A battery carrier for car-body fixtures drives on two wheels. This part joins a wheel's tread to its gearbox. The datum is the tread's inner edge, measured outboard.

- Tread: polyurethane, moulded on afterwards, 190 mm outside, 8 mm thick and 56 mm wide. It must not creep round or off.
- Gearbox flange: face 56 mm across, 12 mm from the datum; pilot 25 mm, standing 6 mm proud; eight M6 threads on a 42 mm circle.
- A fixed plate ends 4 mm inboard of the datum. Screw heads 6 mm high stand on it, on an 80 mm circle.
- A cap 146 mm across enters the outboard side and is held by three M4 screws on a 70 mm circle.
- Load: 1.9 kN radial and 45 Nm, both ways.
- Dry indoor floor.
- 1,000 a year.

The tread fixes the outside at 190 − 16 = 174 mm. Everything is concentric, so I turn the part from 6061-T6 and drill it afterwards.

A 150 mm bore leaves a 12 mm rim and 2 mm of air round the cap. The 10 mm web starts 12 mm in, on the flange's face. The plate's screw heads reach 2 mm past the datum, so they clear the web by 10 mm.

Eight M6 screws share the torque: 45 Nm / 0.021 m / 8 = 270 N each, which clamping friction carries easily. Six 24 mm holes lighten the web.

Adhesion alone should not hold the tread. Two grooves, 8 mm wide and 2 mm deep, stop it walking sideways. Twelve blind holes, 8 mm across and 4 mm deep, stop it turning. The rim still has 8 mm under the holes. The part is painted black, except for the tread's seat, which is blasted and primed, and the pilot bore, the middle 60 mm of both web faces and the M4 threads, which are masked and stay bare. That is 2 mm more than the flange all round, so that the paint's edge stays out of the joint. Paint would jam the bore on its pilot, and would creep under the M6 screws until they lost their clamping force.

The part in CadQuery (millimetres):

```python
"""Hub."""

import cadquery as cq

LEAD = 0.5  # lead-in chamfer of shafts and seats
WHEEL = 190
WHEEL_W = 56
CAP_SCREWS = 70
TREAD, HUB_RIM, HUB_WEB, HUB_PILOT, HUB_SCREWS = 8, 150, (12, 22), 25, 42
HUB_GROOVE, HUB_GROOVES, HUB_ANCHOR, HUB_ANCHORS = (8, 2), (10, 38), (8, 4), 12  # the tread keys into these
CLEARANCE_HOLE = {3: 3.4, 4: 4.5, 5: 5.5, 6: 6.6, 8: 9, 10: 11}


def groove(d, floor, start, width):
    """The points of a square groove in a turned line."""
    return [(d / 2, start), (floor / 2, start), (floor / 2, start + width), (d / 2, start + width)]


HUB_D = WHEEL - 2 * TREAD
HUB_GROOVE_LINES = [groove(HUB_D, HUB_D - 2 * HUB_GROOVE[1], z, HUB_GROOVE[0]) for z in HUB_GROOVES]
GROOVED_RIM = [
    (HUB_D / 2 - LEAD, 0),
    (HUB_D / 2, LEAD),
    *[p for line in HUB_GROOVE_LINES for p in line],
    (HUB_D / 2, WHEEL_W - LEAD),
    (HUB_D / 2 - LEAD, WHEEL_W),
]
HUB_BORE = [
    (HUB_RIM / 2 + LEAD, 0),
    (HUB_RIM / 2, LEAD),
    (HUB_RIM / 2, HUB_WEB[0]),
    (HUB_PILOT / 2 + LEAD, HUB_WEB[0]),
    (HUB_PILOT / 2, HUB_WEB[0] + LEAD),
    (HUB_PILOT / 2, HUB_WEB[1] - LEAD),
    (HUB_PILOT / 2 + LEAD, HUB_WEB[1]),
    (HUB_RIM / 2, HUB_WEB[1]),
    (HUB_RIM / 2, WHEEL_W - LEAD),
    (HUB_RIM / 2 + LEAD, WHEEL_W),
]

part = (
    cq.Workplane("XZ")
    .polyline(GROOVED_RIM + HUB_BORE[::-1])
    .close()
    .revolve(360, (0, 0, 0), (0, 1, 0))
)

# holes through the web
web = cq.Workplane("XY", origin=(0, 0, HUB_WEB[1]))
part = part.copyWorkplane(web).polarArray(HUB_SCREWS / 2, 0, 360, 8).hole(CLEARANCE_HOLE[6])
part = part.copyWorkplane(web).polarArray(108 / 2, 30, 360, 6).hole(24)
part = part.copyWorkplane(web).polarArray(CAP_SCREWS / 2, 60, 360, 3).hole(4)

# blind anchor holes around the rim
anchor_d, anchor_depth = HUB_ANCHOR
anchor = cq.Solid.makeCylinder(
    anchor_d / 2, anchor_depth + 1, cq.Vector(-anchor_depth, 0, 0), cq.Vector(1, 0, 0)
)
anchors = (
    cq.Workplane("XY", origin=(0, 0, WHEEL_W / 2))
    .polarArray(HUB_D / 2, 0, 360, HUB_ANCHORS)
    .eachpoint(lambda loc: anchor.moved(loc), True)
)
for tool in anchors.vals():
    part = part.cut(cq.Workplane(obj=tool))

result = part
```
